A guard is needed round the heater and its live terminals below a diffusion pump. It comes off for heater changes. Heights run down from the heater's seat; angles run counterclockwise seen from below, from the sight glass.

- Fixing: three M5 stand-offs, ends 112.4 mm from the axis, 19 mm down, at 94°, 184° and 274°.
- Inside: a 213 mm cover disc; the centre stud ends 60 mm down.
- At 0°: the sight housing's back is 115.5 mm from the axis, and a drain plug beside it needs a spanner down to 10 mm. Two 6.35 mm tubes pass outward at ±15.5°, down to 6.5 mm.
- At −45°: a 28 mm wide bar, 106.75 to 113.1 mm from the axis, ends 16 mm down.
- At −44°, 36 mm down: a cable bushing needing a 22 mm hole.
- Dry indoor air; 400 a year.

It sees neither vacuum nor oil, so painted DC01 sheet is enough. A strip 1.5 mm thick is cut, rolled to 228 mm outside and seam welded. Its 225 mm bore just passes the stand-offs, and its outside stays 1.5 mm from the sight housing.

It runs from 2 mm above the seat to 61 mm below, past the end of the stud.

One notch at the front, about 78 mm wide and reaching 14 mm down, clears both tubes and gives the spanner room at the drain plug. A second, 30 mm wide, reaches 17 mm down round the bar. Both are open at the top, so the skirt comes straight off downward once the cover disc is off and the heater's leads are drawn out of the bushing. The bushing's inner end, 105 mm from the axis, would catch the disc. The seam, drawn as a 0.4 mm gap before welding, lies in the middle of the front notch, which shortens it to 47 mm.

The screw and bushing holes are drilled once the skirt is round. The screw holes are 6.5 mm for M5, to take up errors in the places of the stand-offs. Under each screw's head goes a serrated lock washer, which bites through the paint and earths the skirt through screw and stand-off; a plain washer must not take its place.

The part in CadQuery (millimetres):

```python
"""Skirt, drawn upside down: z = 0 is its upper edge, 2 mm above the heater's seat, and z runs down the pump.

Constants that place things in height count from the pump's inlet flange, with the seat at 485.
Azimuths are the brief's angles plus 270 degrees.
"""

import math
import cadquery as cq

FRONT = 270
SKIRT_R, SKIRT_T, SKIRT_Z, SKIRT_H, SKIRT_SEAM = 114, 1.5, 483, 63, 0.2
NOTCH_AZ, NOTCH_H, NOTCH_R = 19.5, 16, 2
STANDOFF_Z = 504
STANDOFF_AZS = (4, 94, 184)
SKIRT_HOLE = 6.5
BUSH_Z = 521
BUSH_AZ = 226
CONDUIT_HOLE = 22
BAR_AZ = 225
BAR_W = 28
BAR_ENDS = (-72, 103)
BOX_Z = 398
BAR_NOTCH = (BAR_W + 2, BOX_Z + BAR_ENDS[1] + 1 - SKIRT_Z)
Z = cq.Vector(0, 0, 1)


def facing(azimuth, r, z):
    """A plane that faces away from the pump's axis, with its y along z."""
    a = math.radians(azimuth)
    out = cq.Vector(math.cos(a), math.sin(a), 0)
    return cq.Plane(out * r + Z * z, Z.cross(out), out)


end = NOTCH_AZ - math.degrees(5 / SKIRT_R)
notches = [(FRONT - end, 10, NOTCH_H), (FRONT + end, 10, NOTCH_H), (BAR_AZ, *BAR_NOTCH)]

skirt = (
    cq.Workplane("XZ")
    .moveTo(SKIRT_R - SKIRT_T, 0)
    .rect(SKIRT_T, SKIRT_H, centered=False)
    .revolve(360 - SKIRT_SEAM, (0, 0, 0), (0, 1, 0))
    .rotate((0, 0, 0), (0, 0, 1), FRONT + SKIRT_SEAM / 2)
)
front_notch = (
    cq.Workplane("XZ")
    .moveTo(SKIRT_R, 0)
    .rect(10, 2 * NOTCH_H)
    .revolve(2 * end, (0, 0, 0), (0, 1, 0))
    .rotate((0, 0, 0), (0, 0, 1), FRONT - end)
)
skirt = skirt.cut(front_notch)

for azimuth, width, height in notches:
    profile = cq.Sketch().rect(width, 2 * height).vertices().fillet(NOTCH_R)
    notch = cq.Workplane(facing(azimuth, SKIRT_R, 0)).placeSketch(profile).extrude(5, both=True)
    skirt = skirt.cut(notch)

holes = [(BUSH_AZ, BUSH_Z, CONDUIT_HOLE)]
holes += [(azimuth, STANDOFF_Z, SKIRT_HOLE) for azimuth in STANDOFF_AZS]
for azimuth, z, diameter in holes:
    hole = cq.Workplane(facing(azimuth, SKIRT_R, z - SKIRT_Z)).circle(diameter / 2).extrude(-5)
    skirt = skirt.cut(hole)

result = skirt
```
